- Holds trays of wet tableware in a hospital cabinet cart, above a fixed cabinet floor.
- Datum: the cabinet's middle, at the height of the shelf's top.
- Trays: 530 × 325 mm, pushed in along x through a door at +x.
- Corner posts: in each corner a flat face at 45°, on the line |x| + |y| = 499.6. Each has an M4 thread 15 mm below the datum and 12 mm to one side of the face's middle: clockwise round the cabinet at every corner, seen from above.
- Walls: inner faces at x = −274.8 and y = ±264.8.
- Door: inner skin at x = 281.5. It closes against a rubber buffer, 16 mm wide and 9.5 high, which needs an upright face to stick to.
- Load: 57 kg, a quarter of the cart's 227 kg.
- Rinsed and disinfected often.
- 300 a year.

Wet trays and disinfectant rule out paint that chips, so the shelf is bare 304 stainless. At 1.5 mm a flat sheet would sag under 57 kg; edges bent down 25 mm stiffen it on all four sides. Laser and brake need no tool for this.

The outside is 546 × 524 mm. That leaves 1.8 and 2.8 mm to the walls, and the flat top is 540 long, enough for the 530 mm trays.

The corners are cut at 45° to pass the posts. Each has its own flange, 40 wide, that lies flat on the post's face, with a 4.5 mm hole over the thread. The holes sit off centre in the same sense at each corner, so the shelf fits turned half round as well. The load is 57 × 9.81 / 4 = 140 N a screw, little for M4.

The edge toward the door stands at x = 273. With the 9.5 mm buffer on it, the door presses the rubber by 1 mm.

The model, in FreeCAD:

```python
"""Shelf."""

import math
import FreeCAD as App
import Part
from FreeCAD import Vector

X, Y, Z = Vector(1, 0, 0), Vector(0, 1, 0), Vector(0, 0, 1)
SIDES = (-1, 1)


def polar(r, angle):
    return r * math.cos(math.radians(angle)), r * math.sin(math.radians(angle))


CLEAR = {3: 3.4, 4: 4.5, 5: 5.5, 6: 6.6, 8: 9.0}
CAB_HALF = 283
CAB_DEEP = 273
POST_LEG = 56
POST_BACK = 56.4
SHELF_T = 1.5
SHELF_SCREW = (12, 15)
DOOR_D = 10


def symmetric(*half):
    """An outline from its right half."""
    points = [Vector(u, v, 0) for u, v in half] + [Vector(-u, v, 0) for u, v in half[::-1]]
    return Part.Face(Part.makePolygon(points + points[:1]))


def flange(at, out, up, width, height, t):
    """Bends a flange up from a sheet's edge. at: the edge's middle, on the face inside the bend; height: from the other face."""
    along = out.cross(up)
    start = at - along * (width / 2)

    def spot(u, v):
        return start + out * u + up * v

    def bend(r):
        u, v = polar(r, -45)
        return spot(u, t + v)

    edges = [
        Part.Arc(spot(0, -t), bend(2 * t), spot(2 * t, t)).toShape(),
        Part.makeLine(spot(2 * t, t), spot(2 * t, height - t)),
        Part.makeLine(spot(2 * t, height - t), spot(t, height - t)),
        Part.makeLine(spot(t, height - t), spot(t, t)),
        Part.Arc(spot(t, t), bend(t), spot(0, 0)).toShape(),
        Part.makeLine(spot(0, 0), spot(0, -t)),
    ]
    return Part.Face(Part.Wire(edges)).extrude(along * width)


def octagon(half, deep, diagonal):
    """The cabinet's plan; on its bevels x + y is the diagonal."""
    return symmetric((diagonal - deep, -deep), (half, half - diagonal), (half, diagonal - half), (diagonal - deep, deep))


DIAGONAL_OUT, DIAGONAL_ALONG = Vector(1, 1, 0).normalize(), Vector(1, -1, 0).normalize()
SHELF_SPOT = Vector(-POST_BACK / 2, -POST_BACK / 2, -SHELF_SCREW[1]) + DIAGONAL_ALONG * SHELF_SCREW[0]


def post_places(z=0):
    return [App.Placement(Vector(x * CAB_HALF, y * CAB_DEEP, z), App.Rotation(Z, 90 * k)) for k, (x, y) in enumerate(((1, 1), (-1, 1), (-1, -1), (1, -1)))]


def shelf_screws(z=0):
    """Each screw's spot on its post, and the way into it."""
    return [(place.multVec(SHELF_SPOT), place.Rotation.multVec(DIAGONAL_OUT)) for place in post_places(z)]


t = SHELF_T
half, deep, diagonal = CAB_HALF - DOOR_D - 2 * t, CAB_DEEP - DOOR_D - 1 - 2 * t, CAB_HALF + CAB_DEEP - POST_BACK - 2 * t * math.sqrt(2)

plate = octagon(half, deep, diagonal).extrude(Z * -t)
flanges, holes = [], []
for side in SIDES:
    flanges.append(flange(Vector(side * half, 0, -t), X * side, -Z, 2 * (CAB_DEEP - POST_LEG) - 8, 25, t))
    flanges.append(flange(Vector(0, side * deep, -t), Y * side, -Z, 2 * (CAB_HALF - POST_LEG) - 4, 25, t))
for spot, way in shelf_screws():
    at = Vector(spot.x, spot.y, -t) - way * (2 * t) - way.cross(Z) * SHELF_SCREW[0]
    flanges.append(flange(at, way, -Z, 40, 25, t))
    holes.append(Part.makeCylinder(CLEAR[4] / 2, 3 * t, spot + way * t, -way))

shelf = plate.multiFuse(flanges).removeSplitter()
result = shelf.cut(holes)
Part.show(result)
```
